- Holds one end bearing of a short focus shaft between the two cheeks of a housing.
- Distances are from the middle of the housing, along the shaft.
- Cheek: cast with 1 degree of draft, from 47.4 to 63.6 at the middle of its 24 mm through bore. An M4 set screw enters that bore from the front at 51.6.
- Bearing: 626, 6 x 19 x 6, inner face at 26. The shaft ends at 32, level with the bearing's outer face.
- The shaft's length and the cheeks vary by some tenths, yet both bearings must run without axial play.
- It must be possible to withdraw the part from outside, where only its end can be reached.
- Radial load on the bearing when a user forces the focus: at most 800 N, half of the rack's 1,053 N plus 44/58 of the drive wheel's 354 N.
- Clean, dry, room temperature.
- Both ends of the shaft need one: 1,200 a year.

The bearing sits 15.4 mm inside the cheek, and its place along the shaft must be adjustable. So it is carried in a round slug that slides in the cheek's bore: it is pushed in until the play is gone, then locked by the set screw.

It is turned from 6061 bar, with outside and bearing seat in one chucking, so that the two are concentric. The outside is 23.98 mm, for a close sliding fit in 24. The length of 38 mm reaches from the bearing's inner face to 0.4 mm beyond the cheek's outside and uses the cheek's whole 16.2 mm as a guide.

At the cheek's inner face, 800 N x 18.4 mm = 15 N m bend a solid 24 mm section with only about 11 MPa, so aluminium is enough.

Behind the 19 mm seat, a recess of 16 mm, 2 mm deep, keeps shaft and inner ring from rubbing. A blind M5 thread in the outer end takes a screw to pull the cartridge out.

The model, in FreeCAD:

```python
"""Bearing cartridge. Slid in until the bearings have no play, then locked; an M5 screw draws it out.
z = 0 is its inner face, 26 from the middle of the housing; z runs outward along the shaft."""

import FreeCAD as App
import Part
from FreeCAD import Vector

Z = Vector(0, 0, 1)
PITCH = {2: 0.4, 2.5: 0.45, 3: 0.5, 4: 0.7, 5: 0.8, 6: 1, 8: 1.25}
BLOCK_HALF = 64
COUNTER_HALF, CARTRIDGE_D = 26, 24


def turned(profile):
    """Revolves (r, z) points about z."""
    points = [Vector(u, 0, v) for u, v in profile]
    face = Part.Face(Part.makePolygon(points + points[:1]))
    return face.revolve(Vector(0, 0, 0), Z, 360)


def drilled(shape, at, along, d, depth):
    return shape.cut(Part.makeCylinder(d / 2, depth, at, along))


def tapped(shape, at, along, m, depth):
    """Blind threads, with the core hole three pitches deeper."""
    shape = drilled(shape, at, along, m - PITCH[m], depth + 3 * PITCH[m])
    return drilled(shape, at, along, m, depth)


r, length, seat = CARTRIDGE_D / 2 - 0.01, BLOCK_HALF - COUNTER_HALF, 19.01 / 2  # 19 H7 for the 626 bearing
part = turned([(9.8, 0), (r - 0.5, 0), (r, 0.5), (r, length - 0.5), (r - 0.5, length), (0, length), (0, 8), (8, 8), (8, 6), (seat, 6), (seat, 0.5)])
part = tapped(part, Vector(0, 0, length), -Z, 5, 10)

result = part
Part.show(result)
```
